Fixed plate of a ceiling-hung picking robot. It bolts up under the cell's frame and carries all the drives. Datum: the robot's upright axis, x along arm 1, depths below the frame's face. "×3" repeats every 120°.

- Frame (×3): two M12, 44 apart, at radius 286 and 14°; an 8 mm dowel between them.
- Drive brackets (×3), 18 deep: top faces x 98–252, y 33–96, each with a stop block level with it at x 140–176.5, y 15–33; M8 from above at x 117 and 233, y 46 and 83; 6 mm pins at x 135 and 215, y 64. Each brings 280 N m about y.
- M10 lifting eyes (×3): (193, 45).
- Arms (×3), to be kept clear: y −20 to 24, swinging up past the plate to 45° about a shoulder at x 175, 90 deep; their backs then come in to x 187 at 18 deep.
- Central drive, 2.5 deep: 72 mm spigot; M5 at radius 55, 30°/150°/270°.
- Connectors, radius 87, 120° and 300°: opening 35 (radial) × 48, M4 at 32 × 70.
- Cable slot: 13 (radial) × 32, radius 50.5, 210°.
- M5 from below: clips (14, 58), (−50, −81), (57, 0), (−23, −57); bare earth face (5, 105).
- 300 a year.

The plate has to hold three drives true to each other and to the frame. It does not move, so steel's weight does little harm and its stiffness is cheap. I cut a three-armed outline in S355 by laser, with the large openings in the same cut.

The top is faced to leave 16.1 mm of plate, with a pad on each ear standing 2.5 mm proud. Only the pads touch the frame, so only they need to be level. The bracket seats are milled 0.6 mm into the underside. The seats, their dowel holes and the middle bore are cut in one set-up, with the plate lying on its pads and located by the ears' dowel holes, which ties the shoulders to the frame's dowels.

The M8 heads sink 8.5 mm into the top and leave 7 mm of steel to clamp. A bracket's 280 N m over 116 mm pulls each of two screws with 1.2 kN, which is little for an M8. The dowel holes are blind. The earth lug gets its own 16 mm spot face, which is masked from paint.

The part in CadQuery (millimetres):

```python
"""Base plate. z runs up from the level of the shoulder axes; the frame's face is at z = 90."""

import math
import cadquery as cq

SHOULDER_R = 175
LIMBS = (0, 120, 240)
PITCH = {3: 0.5, 4: 0.7, 5: 0.8, 6: 1, 8: 1.25, 10: 1.5}
TAP_DRILL = {3: 2.5, 4: 3.3, 5: 4.2, 6: 5, 8: 6.8, 10: 8.5}
CLEAR = {3: 3.4, 4: 4.5, 5: 5.5, 6: 6.6, 8: 9}
DRILL_POINT = 140
LEAD_IN = 0.5
DOWEL_D = 6
DOWEL_DEPTH = 9
PLATE_T, PAD_Z, PAD_H, SEAT_Z = 19.05, 90, 2.5, 72
PAD_SKIM = 0.45  # the three pads are milled level
PLATE_UNDER, PLATE_TOP = PAD_Z + PAD_SKIM - PLATE_T, PAD_Z - PAD_H
PLATE_CORNERS = [(188, 31), (299, 31), (307, 39), (290, 113), (280, 121)]  # one limb: the inside corner, then the ear
PLATE_INSIDE_R, PLATE_CORNER_R = 8, 4
EAR_ANGLE, PAD_FROM = 14, 266
EAR_HOLE_D, EAR_HOLE_R, EAR_HOLE_PITCH = 13.5, 286, 44  # two M12 bolts to the cell's frame on each ear
EAR_DOWEL = (8, 12)  # H7, between each ear's bolts: dowels in the frame bring the robot back to its place
EYE_AT = (193, 45)
SEAT_X, SEAT_Y, SEAT_CORNER_R = (92, 258), (14, 102), 10
BRACKET_SCREWS = [(x, y) for x in (-58, 58) for y in (46, 83)]  # from the shoulder
BRACKET_DOWELS = [(x, 64) for x in (-40, 40)]  # a round dowel, then a diamond pin
BRACKET_SCREW_BORE = (14, 8.5)
PLUG_ANGLES, PLUG_R = (120, 300), 87  # power, signals
PLUG_CUTOUT, PLUG_CUTOUT_R, PLUG_SCREWS = (35, 48), 5, (32, 70)  # size 6B bulkhead housing
SEAL_HOLES = (16, 24)
EARTH_AT = (5, 105)
EARTH_SPOT_D = 16
GLAND_X = (-90, -126)
MOUNT_SPIGOT = 72
MOUNT_SCREW_R = 55
RIB_ANGLE = 210
RISER_R = 50.5
RISER_SLOT = (32, 13)
CLIP_ARM = 11
DROP_Y = 45
POWER_WAY_3, SIGNAL_WAY_1, SIGNAL_WAY_2 = [(-77, 8), (-72, -55)], [(76, -15)], [(-5, -80), (-63, -45)]


def polar(r, angle):
    return r * math.cos(math.radians(angle)), r * math.sin(math.radians(angle))


def spun(point, angle):
    """A point of the plan, turned about the robot's axis."""
    c, s = polar(1, angle)
    return point[0] * c - point[1] * s, point[0] * s + point[1] * c


def circle_of(d, count, start=0):
    return [polar(d / 2, start + 360 / count * k) for k in range(count)]


def grid_of(x, y):
    return [(i * x / 2, j * y / 2) for i in (-1, 1) for j in (-1, 1)]


def round_limbs(points):
    return [spun(p, a) for a in LIMBS for p in points]


def turned(profile):
    """A turned piece from its half section. A point is (r, z)."""
    return cq.Workplane("XZ").polyline(profile).close().revolve(360, (0, 0, 0), (0, 1, 0))


def point_of(d):
    return d / 2 / math.tan(math.radians(DRILL_POINT / 2))


def drilled(d, depth):
    """A blind hole that goes down from z = 0."""
    return turned([(0, 0), (d / 2, 0), (d / 2, -depth), (0, -depth - point_of(d))])


def tap_depths(d):
    """Depths of a blind thread and of its core hole."""
    thread = {3: 8, 4: 11, 5: 11, 6: 12, 8: 16}[d]
    return thread, thread + math.ceil(2 * PITCH[d])


def tapped(d):
    """A blind tapped hole that goes down from z = 0."""
    (thread, hole), core = tap_depths(d), TAP_DRILL[d]
    return turned([(0, 0), (d / 2, 0), (d / 2, -thread), (core / 2, -thread), (core / 2, -hole), (0, -hole - point_of(core))])


def at_height(points, z, down=True):
    """Places for holes on a level face; down is False on a face that looks down."""
    return [cq.Location((x, y, z), (0 if down else 180, 0, 0)) for x, y in points]


def copies(tool, places):
    """The tool, repeated at each place."""
    return cq.Workplane().newObject([tool.val().moved(place) for place in places])


EAR_HOLES = round_limbs([spun((EAR_HOLE_R, s * EAR_HOLE_PITCH / 2), EAR_ANGLE) for s in (-1, 1)])
EAR_DOWELS = round_limbs([polar(EAR_HOLE_R, EAR_ANGLE)])
PLATE_BRACKET_SCREWS = round_limbs([(SHOULDER_R + x, y) for x, y in BRACKET_SCREWS])
PLATE_DOWELS = round_limbs([(SHOULDER_R + x, y) for x, y in BRACKET_DOWELS])
PLATE_PLUG_SCREWS = [spun((PLUG_R + x, y), a) for a in PLUG_ANGLES for x, y in grid_of(*PLUG_SCREWS)]
MOUNT_SCREWS = circle_of(2 * MOUNT_SCREW_R, 3, RIB_ANGLE + 60)


def clip_screw(a, b, share, above):
    """The screw of a cable clip on the run from a to b."""
    a, b = cq.Vector(*a), cq.Vector(*b)
    along = (b - a).normalized()
    side = along.cross(cq.Vector(0, 0, 1 if above else -1))
    return (a + (b - a) * share + side * CLIP_ARM).toTuple()[:2]


def seal_hole(signal, hole):
    """Where a cable leaves a connector."""
    return spun((PLUG_R + hole[0] * SEAL_HOLES[0] / 2, hole[1] * SEAL_HOLES[1] / 2), PLUG_ANGLES[signal])


def cable_drop(signal, k):
    """Where a cable turns down toward the glands of drive k."""
    return spun((SHOULDER_R + GLAND_X[signal], DROP_Y), LIMBS[k])


CLIP_SCREWS = [clip_screw(seal_hole(0, (1, -1)), cable_drop(0, 0), 0.45, True), clip_screw(POWER_WAY_3[-1], cable_drop(0, 2), 0.4, True),
               clip_screw(SIGNAL_WAY_1[-1], cable_drop(1, 0), 0.33, False), clip_screw(*SIGNAL_WAY_2[::-1], 0.6, False)]


def from_axis(edge):
    """Distance of an upright edge from the robot's axis."""
    return math.hypot(edge.Center().x, edge.Center().y)


def pockets(centre, size, corner_r, depth, angles):
    """Rounded pockets up from the underside, turned about the robot's axis."""
    pocket = (
        cq.Workplane("XY", origin=(centre[0], centre[1], PLATE_UNDER))
        .rect(*size)
        .extrude(depth)
        .edges("|Z")
        .fillet(corner_r)
    )
    return copies(pocket, [cq.Location((0, 0, 0), (0, 0, 1), a) for a in angles])


def plug_cutouts():
    return pockets((PLUG_R, 0), PLUG_CUTOUT, PLUG_CUTOUT_R, PAD_Z - PLATE_UNDER, PLUG_ANGLES)


def bracket_seats():
    size = (SEAT_X[1] - SEAT_X[0], SEAT_Y[1] - SEAT_Y[0])
    return pockets((sum(SEAT_X) / 2, sum(SEAT_Y) / 2), size, SEAT_CORNER_R, SEAT_Z - PLATE_UNDER, LIMBS)


plate = (
    cq.Workplane("XY", origin=(0, 0, PLATE_UNDER))
    .polyline(round_limbs(PLATE_CORNERS))
    .close()
    .extrude(PAD_Z - PLATE_UNDER)
    .edges("|Z")
    .filter(lambda e: from_axis(e) < PAD_FROM)
    .fillet(PLATE_INSIDE_R)
    .edges("|Z")
    .filter(lambda e: from_axis(e) > PAD_FROM)
    .fillet(PLATE_CORNER_R)
    .cut(plug_cutouts())
    .pushPoints([polar(RISER_R, RIB_ANGLE)])
    .slot2D(*RISER_SLOT, RIB_ANGLE + 90)
    .cutThruAll()
)
for d, points in ((MOUNT_SPIGOT, [(0, 0)]), (EAR_HOLE_D, EAR_HOLES), (CLEAR[8], PLATE_BRACKET_SCREWS), (10, round_limbs([EYE_AT]))):
    plate = plate.pushPoints(points).circle(d / 2).cutThruAll()

# the top is faced down between the three mounting pads
plate = plate.cut(
    cq.Workplane("XY", origin=(0, 0, PLATE_TOP))
    .polyline(circle_of(4 * PAD_FROM, 3, EAR_ANGLE + 60))
    .close()
    .extrude(PAD_H)
)

plate = plate.cut(bracket_seats()).cut(
    cq.Workplane("XY", origin=(0, 0, PLATE_UNDER))
    .pushPoints([EARTH_AT])
    .circle(EARTH_SPOT_D / 2)
    .extrude(SEAT_Z - PLATE_UNDER)
)
plate = plate.cut(
    cq.Workplane("XY", origin=(0, 0, PLATE_TOP))
    .pushPoints(PLATE_BRACKET_SCREWS)
    .circle(BRACKET_SCREW_BORE[0] / 2)
    .extrude(-BRACKET_SCREW_BORE[1])
)
plate = (
    plate.cut(copies(drilled(DOWEL_D, DOWEL_DEPTH), at_height(PLATE_DOWELS, SEAT_Z, False)))
    .cut(copies(drilled(*EAR_DOWEL), at_height(EAR_DOWELS, PAD_Z)))
    .cut(copies(tapped(4), at_height(PLATE_PLUG_SCREWS, PLATE_TOP)))
    .cut(copies(tapped(5), at_height(MOUNT_SCREWS, PLATE_TOP) + at_height(CLIP_SCREWS, PLATE_UNDER, False) + at_height([EARTH_AT], SEAT_Z, False)))
)
lead_in = turned([(0, 0), (MOUNT_SPIGOT / 2 + LEAD_IN, 0), (MOUNT_SPIGOT / 2, -LEAD_IN), (0, -LEAD_IN)])
plate = plate.cut(lead_in.translate((0, 0, PLATE_TOP)))

result = plate
```
